- Lines up three ball bearings that together form one belt idler in a robot's shoulder drive.
- Bearings: 8 × 22 × 7 each, side by side, 21 mm in all; inner rings 12.5 mm outside. The outer rings must turn freely.
- Datum: the outer end of the stack. At the other end the inner rings stand on a steel washer, 12 × 1.6, on a steel plate.
- An M4 countersunk screw runs through the middle from the outer end into the plate side. It must clamp the inner rings with about 3.5 kN.
- The belt pushes sideways with up to 560 N at the middle of the stack.
- Needed: 400 a year, two in each robot.

The idler stands out from its plate on one side only, so the clamped stack, not the pin, should resist the belt. The belt tips it with 560 × (1.6 + 10.5) = 6.8 N m, while a 3.5 kN clamp on the 12 mm washer holds 3,500 × 6 = 21 N m.

The pin must therefore never take the clamp itself. Each inner ring may be up to 0.12 mm narrow, and three such rings measure only 21 − 0.36 = 20.64 mm. A shank of 20.7 mm, 0.3 mm short of the bearings' nominal 21 mm, could thus stand on the washer and leave the rings loose. So the shank is 20.4 ± 0.1 mm long: even at 20.5 mm it ends 0.14 mm short of the narrowest stack, and the screw's force always goes through the head into the inner rings. The 11 mm head stays inside the 12.5 mm inner ring and cannot rub the outer one.

The shank is 7.98 mm, a sliding fit in the bores, with a 4.5 mm hole for the screw. The countersink is deeper than the 1.5 mm head and leaves about 1 mm of wall where head meets shank. That thin ring is why the pin is turned from 7075-T6 and not from softer aluminium.

CAD program (CadQuery, mm):

```python
"""Shoulder idler pin."""

import cadquery as cq

SUNK_HEAD = 8.96  # diameter of an ISO10642 M4 head
CLEARANCE = 4.5
BEARING = (8, 7)  # bore, width
PIN_HEAD = (11, 1.5)
COUNT = 3  # how many bearings lie side by side

r, long = BEARING[0] / 2 - 0.01, COUNT * BEARING[1] - 0.6  # the shank's length, ± 0.1, stays short of inner rings that are each up to 0.12 narrow

pin = (
    cq.Workplane("XY")
    .circle(PIN_HEAD[0] / 2)
    .extrude(-PIN_HEAD[1])
    .faces("<Z")
    .edges()
    .chamfer(0.2)
    .faces(">Z")
    .workplane()
    .circle(r)
    .extrude(long)
    .faces(">Z")
    .edges()
    .chamfer(0.5)
)

# Clearance hole, with a countersink in the head
pin = pin.faces("<Z").workplane().cskHole(CLEARANCE, SUNK_HEAD, 90)

result = pin
```
